Hard top of a mower's grass catcher; the bag hangs below it.

- Datum: the rim's plane; x from the centre, y rearward, z up.
- Bag frame: 7 mm wire at z 6, sides at x ±162, rear at y 438. Screws at (±162, 42) and (±100, 438). No grass may escape above it.
- Mower: a pocket each side, x 173 to 186, takes a tongue 24 mm wide and 60 mm long. It runs down and forward, 66 degrees to the rim, through y -23.
- The mower's flap rests on the lid at y 117, z 55.
- Carry handle: feet at z 22, screws at y 131 and 356.
- Full indicator: a 36 mm wide flag on top, screwed at (-140, 238), needing air from below.
- Handle tubes: inner sides at x ±200.
- Load per tongue: 60 N down, 75 N rearward, both true to the ground. On the mower the rim rises 31 degrees to the rear, so the tongues stand nearly upright.
- Sun, wet grass.
- 50,000 a year.

The lid joins many things in one shell, which suits injection moulding. I use PP with 2.5 mm walls and 2 degrees of draft on the sides. It must be a UV-stabilised grade, as plain PP turns brittle in the sun. It is 366 mm wide at the rim, 17 mm clear of each handle tube.

The tongues are simply the side walls carried on downward. Even with its 75 N at the very tip, 60 mm out, a tongue 24 x 2.5 mm sees 19 MPa.

The roof is 55 mm high where the flap rests and falls away to the rear. A trough in the middle lowers the carry handle's feet to 22 mm. Inside, a 1.6 mm rib follows the wire frame and lies on it, which shuts the bag; four bosses take the frame's screws. A 24 x 48 mm window feeds air to the indicator.

Behind the tongues a skirt hangs 22 mm below the rim. It has three slots on each side, which need slides in the mould.

CAD program (FreeCAD, mm):

```python
"""Catcher lid."""

from math import copysign, cos, radians, sin, tan
import FreeCAD as App
import Part
from FreeCAD import Vector


def polar(r, angle, about=(0, 0)):
    return about[0] + r * cos(radians(angle)), about[1] + r * sin(radians(angle))


WALL = 2.5
DRAFT = 0.75
PILOT = {2.9: 2.2, 3.9: 3, 4.8: 3.7}  # holes for tapping screws
SIDES = (-1, 1)  # right, left
SIDE = App.Placement(Vector(0, 0, 0), App.Rotation(Vector(1, 1, 1), 120))  # a side view: y, z, and x across
FLAP_HINGE = (310, 275)
FLAP_ANGLE = 45
FLAP_L = 225
FLAP_SKIRT = 6
FLAP = App.Placement(Vector(0, *FLAP_HINGE), App.Rotation(Vector(1, 0, 0), FLAP_ANGLE))


def mirrored(half):
    """A run of points, and back along its mirror image."""
    return [(-x, *rest) for x, *rest in half] + half[::-1]


LID_ORIGIN, LID_ANGLE = (391, 329), 31
LID = App.Placement(Vector(0, *LID_ORIGIN), App.Rotation(Vector(1, 0, 0), LID_ANGLE))
_, CREST_Y, LID_H = (LID.inverse() * FLAP).multVec(Vector(0, FLAP_L - WALL, FLAP_SKIRT))  # the flap's tip lies on the lid
LID_W, LID_Y, TROUGH_Z, LIFT_ANGLE = 183, (-35, 470), 22, 97
HOOK = [polar(along, LIFT_ANGLE - LID_ANGLE, (y, 0)) for y, along in ((-36, 4), (-36, -50), (-10, -61), (-10, 4))]
CARRY_SCREWS, INDICATOR_AT, INDICATOR_SCREW_Y = [(0, 131), (0, 356)], (140, 277), 238
FRAME_D = 7
FRAME_X = 162
FRAME_Z = 6
FRAME_R = 14
FRAME_Y, CLIP_R, CLIP_L = (12, 438), FRAME_D / 2 + 1.2, 180
FRAME_SCREWS = [(s * x, y) for x, y in ((FRAME_X, 42), (100, FRAME_Y[1])) for s in SIDES]


def corners_of(corners):
    """Each corner (x, y, radius) with the ways to its neighbours, half its angle, and 1 if it points outward."""
    points = [Vector(c[0], c[1], 0) for c in corners]
    turn = sum(p.cross(q).z for p, q in zip(points, points[1:] + points[:1]))
    for k, p in enumerate(points):
        a, b = (points[k - 1] - p).normalize(), (points[(k + 1) % len(points)] - p).normalize()
        yield p, (*corners[k], 0)[2], a, b, a.getAngle(b) / 2, copysign(1, b.cross(a).z * turn)


def shrunk(corners, by):
    """The corners of an outline that lies further in."""
    moved = []
    for p, r, a, b, half, out in corners_of(corners):
        q = p + (a + b).normalize() * (by * out / sin(half))
        moved.append((q.x, q.y, r and max(r - by * out, 0.2)))
    return moved


def outline(corners):
    arcs = [(p + a * (r / tan(half)), p + (a + b).normalize() * (r / sin(half) - r), p + b * (r / tan(half))) for p, r, a, b, half, _ in corners_of(corners)]
    edges = []
    for (start, mid, end), following in zip(arcs, arcs[1:] + arcs[:1]):
        if start != end:
            edges.append(Part.Arc(start, mid, end).toShape())
        edges.append(Part.LineSegment(end, following[0]).toShape())
    return Part.Wire(edges)


def rect(x0, x1, y0, y1, r=0):
    return [(x0, y0, r), (x1, y0, r), (x1, y1, r), (x0, y1, r)]


def prism(corners, z0, z1, draft=0, inset=0, on=App.Placement()):
    """An outline extruded from z0 to z1, narrowing by the draft."""
    first = outline(shrunk(corners, inset)).translated(Vector(0, 0, z0))
    if draft:
        last = outline(shrunk(corners, inset + abs(z1 - z0) * tan(radians(draft))))
        solid = Part.makeLoft([first, last.translated(Vector(0, 0, z1))], True, True)
    else:
        solid = Part.Face(first).extrude(Vector(0, 0, z1 - z0))
    solid.Placement = on * solid.Placement
    return solid


def peg(d, z0, z1, at=(0, 0), draft=0):
    """A round boss or hole from z0 to z1, narrowing by the draft."""
    base, way, h = Vector(*at, z0), Vector(0, 0, copysign(1, z1 - z0)), abs(z1 - z0)
    if draft:
        return Part.makeCone(d / 2, d / 2 - h * tan(radians(draft)), h, base, way)
    return Part.makeCylinder(d / 2, h, base, way)


def pilot(size, z0, z1, at=(0, 0)):
    """A cored hole for a tapping screw, from its mouth."""
    return peg(PILOT[size] + 0.1, z0, z1, at, 0.5)


LID_SKIRT, LID_SLOTS = 22, [rect(y, y + 44, -15, -9, 1) for y in range(146, 400, 98)]


def lid_walls(inset):
    return prism(rect(-LID_W - 2, LID_W + 2, -200, LID_Y[1] + 2, 62), -58, 80, 2, inset)


def faces_up(face):
    u0, u1, v0, v1 = face.ParameterRange
    return face.normalAt((u0 + u1) / 2, (v0 + v1) / 2).z > 0.5


def lid_form(inset):
    (y0, y1), top, deep = LID_Y, LID_H - inset, LID_H - TROUGH_Z
    dish = [(0, 32, 374), (3, 48, 396), (deep / 2, 70, 428), (deep - 4, 94, 460), (deep + 1, 118, 480), (deep + 4, 140, 500)]  # under the carry handle
    pockets = [[(s * 122, y, 3), (s * 150, y + 5, 3), (s * 150, y + 31, 3), (s * 122, y + 26, 3)] for s in SIDES for y in (146, 192)] + [rect(122, 150, 244, 310, 3)]
    form = lid_walls(inset).common(
        prism([(-200, -60), (-200, LID_H), (330, LID_H, 200), (500, 11), (500, -60)], -200, 200, inset=inset, on=SIDE)
    )
    # the rim of the roof, without the lines across it
    edges = [e for f in form.Faces if faces_up(f) for e in f.Edges]
    rim = [e for e in edges if sum(e.isSame(other) for other in edges) == 1]
    form = form.makeFillet(22 - inset, rim)
    form = form.common(
        prism([(y0 - 2.2, -60), (y0 + 0.5, 11, 5), (2 * CREST_Y - y0 - 0.5, 2 * LID_H - 11), (500, 100), (500, -60)], -200, 200, inset=inset, on=SIDE)
    )
    sections = [outline(mirrored([(w, -100, 0), (w, y, w - 12)])).translated(Vector(0, 0, TROUGH_Z + z - inset)) for z, w, y in dish]
    form = form.cut(Part.makeLoft(sections, True, False, False, 8))
    for p in pockets:
        form = form.cut(prism(p, top - 3, LID_H + 1, -8, -inset))
    return form


(x, y), low = INDICATOR_AT, FRAME_Z + FRAME_D / 2
wire, middle = mirrored([(FRAME_X, -50, 0), (FRAME_X, FRAME_Y[1], FRAME_R)]), sum(FRAME_Y) / 2
rib = (
    prism(wire, low, LID_H, -0.5, -0.8)
    .cut(prism(wire, low, LID_H, 0.5, 0.8))
    .cut(prism(rect(-200, 200, -60, FRAME_Y[0]), 0, LID_H, 1))
)  # lies on the frame and shuts the bag
clips = [rect(-200, 200, middle - CLIP_L / 2 - 1, middle + CLIP_L / 2 + 1), rect(-CLIP_L / 2 - 1, CLIP_L / 2 + 1, 400, 450)]
for p in clips:
    rib = rib.cut(prism(p, 0, FRAME_Z + CLIP_R + 0.1, 1))

cavity = lid_form(WALL).cut(rib)
for p, turn in zip(FRAME_SCREWS, (90, 90, 0, 0)):  # turned so that the seam of each boss lies in the rib
    cavity = cavity.cut(peg(5.8, low, LID_H, p, -0.5).rotated(Vector(*p, 0), Vector(0, 0, 1), turn))
cavity = cavity.cut(peg(6.5, LID_H - 9, LID_H, (-x, INDICATOR_SCREW_Y), -DRAFT))

lid = lid_form(0).cut(cavity)
lid = lid.cut(prism([(-60, -70), (-60, 0), (90, 0), (120, -LID_SKIRT), (500, -LID_SKIRT), (500, -70)], -200, 200, on=SIDE))
for p in LID_SLOTS:
    lid = lid.cut(prism(p, -200, 200, on=SIDE))
lid = lid.fuse(lid_walls(0).cut(lid_walls(WALL)).common(prism(HOOK, -200, 200, on=SIDE))).removeSplitter()
for p, h in zip(FRAME_SCREWS, (22, 22, 14, 14)):
    lid = lid.cut(pilot(2.9, low, low + h, p))
for p in CARRY_SCREWS:
    lid = lid.cut(peg(5.2, 0, 30, p))
lid = lid.cut(prism(rect(-x - 12, -x + 12, y - 22, y + 26, 3), LID_H - 5, LID_H))
lid = lid.cut(pilot(2.9, LID_H, LID_H - 9, (-x, INDICATOR_SCREW_Y)))

result = lid
Part.show(result)
```
